Each arm of a ceiling-hung delta robot swings on a level shoulder axis. This part ends the swing if the controller fails. Distances are from that axis, "inward" being toward the robot's centre.

- The arm must stop 68° above level and 102° below.
- Its hub has a back of 36 mm radius and two polyurethane buffers, 32 mm across. Their faces lie 42 mm above and below the axis, their centres 28 mm out along the arm and 15 mm to the left of its centre plane, looking outward.
- A 60 mm arm tube starts 50 mm out and must stay clear while a buffer gives.
- The top plate's underside is 85 mm up. In line with the buffers it has 9 mm holes 30 and 62 mm inward, an 8 mm diamond dowel head at 46 and a 6 mm dowel at 76.
- With the arm level, a 6 mm pin must pass at axis height, in line with the buffers, into the hub's back.
- Drive torque 296 N m. 180 a year.

One plate can catch both buffers, since they lie in one plane. I mill it from 20 mm 6061 plate and hang it from two M8 threads in its top edge.

Its two stop faces lie 42 mm from the axis, square to the buffers at the ends of the swing: 22° off plumb for the upper, 12° for the lower. The buffers therefore land flat.

The drive pushes with 296 / 0.028 = 10.6 kN. At the lower stop this acts 19 mm below the zeroing pin's hole, where the section is 25 mm wide and 14 mm thick net. That gives about 130 MPa, half of what 6061 yields at, as a steady push. Put on at once, the same push can peak at twice that, about 260 MPa and close to yield, and the arm's speed adds to it. So the plate is not yet shown to stop a runaway arm unbent: before it is made, the blow at full speed must be worked out from the inertia of arm and drive, and the buffers, this section and the screws sized for it.

The toe is bevelled at 30° and stays 37 mm from the arm's centreline, 7 mm clear of the tube, or 8 mm along its swing. At the toe, about 75 mm out, the tube moves 2.7 times as far as the buffer gives, so the buffer can give 3 mm, half its thickness, before they touch.

The dowel holes are blind: 8 mm for the diamond head, 6 mm for the round dowel. One more reamed hole locates the plate in its drilling jig.

The model, in CadQuery:

```python
"""Stop plate. Its two slanted faces meet the hub's buffers at the ends of the arm's swing.

x runs outward from the robot's centre, so the shoulder axis lies at x = 265, z = 0; y counts from the arm's centre plane, and z is up."""

from math import acos, atan2, cos, dist, pi, radians, sin
import cadquery as cq

SHOULDER_R = 265
ARM_UP = 68
ARM_DOWN = 102
PITCH = {3: 0.5, 4: 0.7, 5: 0.8, 6: 1, 8: 1.25, 10: 1.5, 12: 1.75}
DIAMOND_STEP, DIAMOND_ROOM = 2, 0.5  # how much wider than the shank its head is, and the room between the head and the floor of its hole
HEAD_TOP = 105
PLATE = 20
HEAD_UNDER = HEAD_TOP - PLATE
STOP_Y, STOP_FOOT, STOP_KNEE, STOP_TOE, BUFFER_TOP = 5, -68, -49, 222, 42
TOE_BEVEL, TOE_CLEAR = 30, 37  # the toe's bevel: its angle, and how far it stays from the arm's axis
HUB_NOSE = 50
ARM_MASTER = 6  # through the stop plate into the hub's back, with the arm level


def polar(r, angle):
    return r * cos(radians(angle)), r * sin(radians(angle))


def wrap(workplane, circles):
    """The outline that runs anticlockwise round circles (x, y, r): r = 0 is a corner, r < 0 a hollow."""
    pairs = list(zip(circles, circles[1:] + circles[:1]))
    normals = [atan2(b[1] - a[1], b[0] - a[0]) - acos((a[2] - b[2]) / dist(a[:2], b[:2])) for a, b in pairs]
    on = lambda c, t: (c[0] + c[2] * cos(t), c[1] + c[2] * sin(t))
    outline = workplane.moveTo(*on(circles[0], normals[-1]))
    for k, (a, b) in enumerate(pairs):
        if a[2]:
            sweep = (normals[k] - normals[k - 1]) % (2 * pi) - (2 * pi if a[2] < 0 else 0)
            outline = outline.threePointArc(*(on(a, normals[k - 1] + f * sweep) for f in (0.5, 1)))
        outline = outline.lineTo(*on(b, normals[k]))
    return outline.close()


def rounded(workplane, corners):
    """An anticlockwise polygon of corners (x, y) or (x, y, radius)."""
    circles = []
    for before, (x, y, *radius), after in zip(corners[-1:] + corners[:-1], corners, corners[1:] + corners[:1]):
        a, b = ((cq.Vector(*p[:2]) - cq.Vector(x, y)).normalized() for p in (before, after))
        r = radius[0] if radius else 0
        centre = cq.Vector(x, y) + (a + b) * (r / abs(a.cross(b).z) if r else 0)
        circles.append((centre.x, centre.y, r if b.cross(a).z > 0 else -r))
    return wrap(workplane, circles)


STOP_SCREWS, STOP_DOWELS = ([(x, STOP_Y + PLATE / 2) for x in xs] for xs in ((203, 235), (219, 189)))
TOE_PLANE = cq.Plane(
    cq.Location((SHOULDER_R, 0, 0), (0, 1, 0), ARM_DOWN)
    * cq.Location((0, 0, 0), (1, 0, 0), TOE_BEVEL)
    * cq.Location((0, 0, -TOE_CLEAR))
)  # x runs along the arm at its lower stop

upper, lower = 90 + ARM_UP, 270 - ARM_DOWN
on_face = lambda normal, z: (SHOULDER_R + (BUFFER_TOP - z * sin(radians(normal))) / cos(radians(normal)), z)
root_x, root_z = polar(BUFFER_TOP / cos(radians((lower - upper) / 2)), (upper + lower) / 2)

plate = rounded(cq.Workplane("XZ", origin=(0, STOP_Y + PLATE, 0)), [
    (182, HEAD_UNDER), (182, 64, 3), (192, 60, 10), (200, -40, 30), (207, STOP_FOOT, 14), (STOP_TOE, STOP_FOOT, 3), (*on_face(lower, STOP_KNEE), 20),
    (SHOULDER_R + root_x, root_z, 20), on_face(upper, HEAD_UNDER)]).extrude(PLATE)

# the arm's tube has room here while the buffer gives
toe_room = cq.Workplane(TOE_PLANE).center(HUB_NOSE, 0).box(HUB_NOSE, 4 * PLATE, PLATE, centered=(False, True, False))
plate = plate.cut(toe_room)

# H7: it locates the plate in the drilling jig
plate = plate.copyWorkplane(cq.Workplane("XZ", origin=(0, STOP_Y, 0))).pushPoints([(226, 43)]).hole(6, PLATE)
plate = plate.copyWorkplane(cq.Workplane("ZY", origin=(195, 0, 0))).pushPoints([(0, STOP_Y + PLATE / 2)]).hole(ARM_MASTER, 30)

# Blind M8 threads, drilled two and a half pitches deeper
plate = (
    plate.copyWorkplane(cq.Workplane("XY", origin=(0, 0, HEAD_UNDER)))
    .pushPoints(STOP_SCREWS).hole(8, 21)
    .pushPoints(STOP_SCREWS).hole(8 - PITCH[8], 21 + 2.5 * PITCH[8])
)

# Two blind H7 holes: the first for a diamond dowel's head, the second for a round dowel
plate = (
    plate.copyWorkplane(cq.Workplane("XY", origin=(0, 0, HEAD_UNDER)))
    .pushPoints(STOP_DOWELS[:1] if isinstance(STOP_DOWELS, list) else [STOP_DOWELS[0]]).hole(6 + DIAMOND_STEP, 6 + DIAMOND_ROOM)
    .pushPoints(STOP_DOWELS[1:]).hole(6, 11)
)

result = plate
```
